- Top half of a benchtop high-voltage generator's case; 1,500 a year.
- Datum: centreline x 0, rear face y 0, bench z 0.
- Lower shell: seam at z 73. Outline width 300.4 mm at y 0, 310 at y 118, 296 at y 260, 304 at y 282. Its tongue rises to z 76, its outer face 1.6 mm inside the outline.
- Four supports on it at x ±135, y 90 and 200: cups 9.4 mm wide with floors at z 107, with 4.5 mm holes for M4 screws from below.
- Rear panel, 3 mm thick, 292 mm wide at the seam, sides leaning in 1.5° above it, top at z 133.3; needs backing at y 3. Its hooks reach z 135.7 at x -67.5, -38.3, 20 and 80, y 3 to 9.
- Front bezel: opening 292.6 mm wide at the seam, sides leaning in 1.5° above it, up to z 124.5; its tongue fills y 275.2 to 278.2, up to z 135.7, 256 mm wide.
- Carries 50 N, near the sides.
- Wiped with ethanol or bleach.

The cover must close onto four supports, trap two panels and carry 50 N. Injection-moulded PC-ABS V0 gives insulation, flame resistance and all the inner detail in one piece.

- Both end openings run down to the seam, so the shell leaves its mould in a straight pull without slides. Sides lean 1.5°, ends 0.6°.
- The wall is 3 mm and the ribs 1.8 mm, to limit sink marks.
- Four posts, 9 mm at the tip and 29 mm long, stand in the cups and take M4 inserts. All 50 N on one post gives 50 / 44 mm² = 1.1 MPa. Though cored, their walls are still 2.7 mm thick at the root, 0.9 of the top's own wall against the ribs' 0.6, and rings could sink into the visible top. So a groove 2 mm wide round each root and the core itself both go 1 mm into the ceiling, which keeps 2 mm there. The largest ball that fits into the root is then 2.9 mm, within the 3 mm wall, against 3.6 mm without them.
- The rim starts 1.3 mm above the seam as a shadow gap. Its 1.4 mm lip passes outside the tongue with 0.2 mm play.
- At both front corners the tongue's recess is rounded to 3.1 mm, which keeps the lip at least 1.1 mm thick. A square recess would break 0.55 mm out of the rounded case and leave a slit about 1 mm wide. The lower shell's designer is asked to round the tongue there to 2.9 mm, as a square one would keep the cover from closing, and the shell's inside corner to 1 mm, which leaves the tongue 0.9 mm thick and still clears the ears at the bezel's sides.
- The recess's roof is at z 76.3, 0.3 mm above the tongue's top. Level with it, the cover could land on the tongue before its posts reach the cups.
- Eight ribs hang 7 mm from the ceiling: four back the rear panel, four close the bezel's groove. Their 3 mm chamfers guide the cover on.

The part in build123d (millimetres):

```python
"""Upper shell."""

from functools import cache
from math import radians, sqrt, tan
from build123d import *

wall, rib = 3, 1.8
bottom, seam, top, depth = 9, 73, 139, 282
belly, belly_y, bow_r = 155, 118, 1450
waist_y, nose = 260, 152
upper_lean, lower_lean, end_lean = 1.5, 3.5, 0.6
edge_r = 3.5
tongue_h = 3
reveal = 1.3
lip = 1.4
roof_play = 0.3  # above the tongue, so that the posts land first
rim, rear_sill, rear_head = 3.5, 13, 134
front_half, front_sill, front_head = 146.3, 15.5, 124.5
ledge_xs, groove_xs, ledge_l, ledge_h = (-90, -15, 40, 90), (-100, -20, 60, 115), 8, 7  # ribs behind panel and bezel
ramp = 3
case_screws = [(x, y) for x in (-135, 135) for y in (90, 200)]
well_top = 107
post_d = 10
moat_d, moat_deep = 13.6, 1  # a groove round each post's root, against sink marks
insert_d, insert_l = 5, 8  # M4 heat-set inserts
hook_xs, hook_l, hook_h, hook_play = (-67.5, -38.3, 20, 80), 6, 2, 0.3  # the panel's ribs hook behind both rims
lug_y = 11
foot_in = 102
groove_y = 275.2
UP = (Align.CENTER, Align.CENTER, Align.MIN)


def slope(angle):
    return tan(radians(angle))


def half_width(y):
    return belly - bow_r + sqrt(bow_r**2 - (y - belly_y) ** 2)


def plan(inset, rear=0, front=depth):
    """The case's outline at the seam."""
    with BuildSketch() as outline:
        with BuildLine():
            side = ThreePointArc(*[(half_width(y) - inset, y) for y in (rear, belly_y, waist_y)])
            Polyline(side @ 1, (nose - inset, front), (0, front))
            Line((0, rear), side @ 0)
            mirror(about=Plane.YZ)
        make_face()
        fillet(outline.vertices().filter_by_position(Axis.Y, waist_y - 1, waist_y + 1), 30 + inset)
    return outline.sketch


@cache
def hull(way, inset=0, rear=0):
    """The solid of the upper (1) or lower (-1) shell; with an inset, the room in it."""
    start, end, lean = (seam + reveal, top, upper_lean) if way > 0 else (seam, bottom, lower_lean)
    neutral = Plane((0, 0, start), z_dir=(0, 0, way))
    with BuildPart() as body:
        with BuildSketch(Plane.XY.offset(start)):
            add(plan(inset, rear, depth - inset))
        extrude(amount=end - start - way * inset)
        draft([f for f in body.faces() if abs(f.normal_at().X) > 0.5], neutral, lean)
        draft([f for f in body.faces() if abs(f.normal_at().Y) > 0.9], neutral, end_lean)
        crown = lambda: body.faces().sort_by(Axis.Z)[-1 if way > 0 else 0].edges()
        if inset:
            fillet([e for e in crown() if abs(e.center().X) > foot_in], wall / 2)
        else:
            fillet([e for e in body.edges() if e.center().Y > depth - 1 and abs((e % 0.5).Z) > 0.9], edge_r + 1)
            fillet([e for e in crown() if way > 0 or e.center().Y > 1], edge_r)
    return body.part


def frame_outline(half, sill, head, radius):
    """An outline across both shells, widest at the seam."""
    side = [(half - (seam - sill) * slope(lower_lean), sill), (half, seam), (half - (head - seam) * slope(upper_lean), head)]
    with BuildSketch() as outline:
        Polygon(*side, *[(-x, z) for x, z in side[::-1]], align=None)
        fillet([v for v in outline.vertices() if abs(v.Y - seam) > 1], radius)
    return outline.sketch


def rear_outline(gap=0):
    return frame_outline(half_width(0) - rim - gap, rear_sill + gap, rear_head - gap, 1.5 + gap)


@cache
def room(way):
    """What the inside of a shell leaves free, out through both of its open ends."""
    rear = wall if way > 0 else lug_y
    with BuildPart() as body:
        with BuildSketch(Plane.XZ.offset(-rear - 1)):
            add(rear_outline())
        extrude(amount=60)
        with BuildSketch(Plane.XZ.offset(2 * wall - depth)):
            add(frame_outline(front_half, front_sill, front_head, 4))
        extrude(amount=-60)
        add(hull(way, wall, rear))
        with Locations([(x, wall + hook_l / 2, (rear_sill + rear_head) / 2) for x in hook_xs]):
            Box(rib + 4 * hook_play, hook_l + 2 * hook_play, rear_head - rear_sill + 2 * hook_h)
    return body.part


def ledges(z, way):
    """Ribs that back the rear panel and close the bezel's groove."""
    with BuildPart() as ribs:
        with BuildSketch(Plane.XY.offset(z)):
            with Locations([(x, wall + ledge_l / 2) for x in ledge_xs], [(x, groove_y - ledge_l / 2) for x in groove_xs]):
                Rectangle(rib, ledge_l)
        extrude(amount=way * ledge_h, taper=end_lean)
        tips = ribs.edges().filter_by(Axis.X).group_by(Axis.Z)[-1 if way > 0 else 0].group_by(Axis.Y)
        chamfer(tips[0] + tips[-1], ramp)
    return ribs.part


def boss(z, height, d, taper=1):
    """A drafted round boss, d across at its free end, at each current place."""
    with Locations(Pos(Z=z) * Rot(X=180 * (height < 0))):
        Cone(d / 2 + abs(height) * slope(taper), d / 2, abs(height), align=UP)


def bore(z, length, d):
    with Locations((0, 0, z + length / 2)):
        Cylinder(d / 2, abs(length), mode=Mode.SUBTRACT)


def cored(z, length, d):
    """A moulded hole, d across at half its depth, that narrows from its mouth at z."""
    rise = abs(length) / 2 * slope(end_lean)
    with Locations(Pos(Z=z) * Rot(X=180 * (length < 0))):
        Cone(d / 2 + rise, d / 2 - rise, abs(length), align=UP, mode=Mode.SUBTRACT)


@cache
def make_upper_shell():
    with BuildPart() as shell:
        add(hull(1))
        add(room(1), mode=Mode.SUBTRACT)
        with BuildSketch(Plane.XY.offset(seam)) as recess:
            add(plan(lip, -1, depth - lip))
            fillet([v for v in recess.vertices() if v.Y > depth - wall and abs(v.X) > foot_in], edge_r + 1 - lip)  # follows the case's corners
        extrude(amount=tongue_h + roof_play, mode=Mode.SUBTRACT)
        add(ledges(top - wall, -1))
        with Locations(case_screws):
            cored(top - wall, moat_deep, moat_d)
            boss(top - wall + moat_deep, well_top + wall - top - moat_deep, post_d - 1, end_lean)
            bore(well_top, insert_l + 1, insert_d)
            cored(well_top, top - wall + moat_deep - well_top, insert_d - 0.5)
    return shell.part


result = make_upper_shell()
```
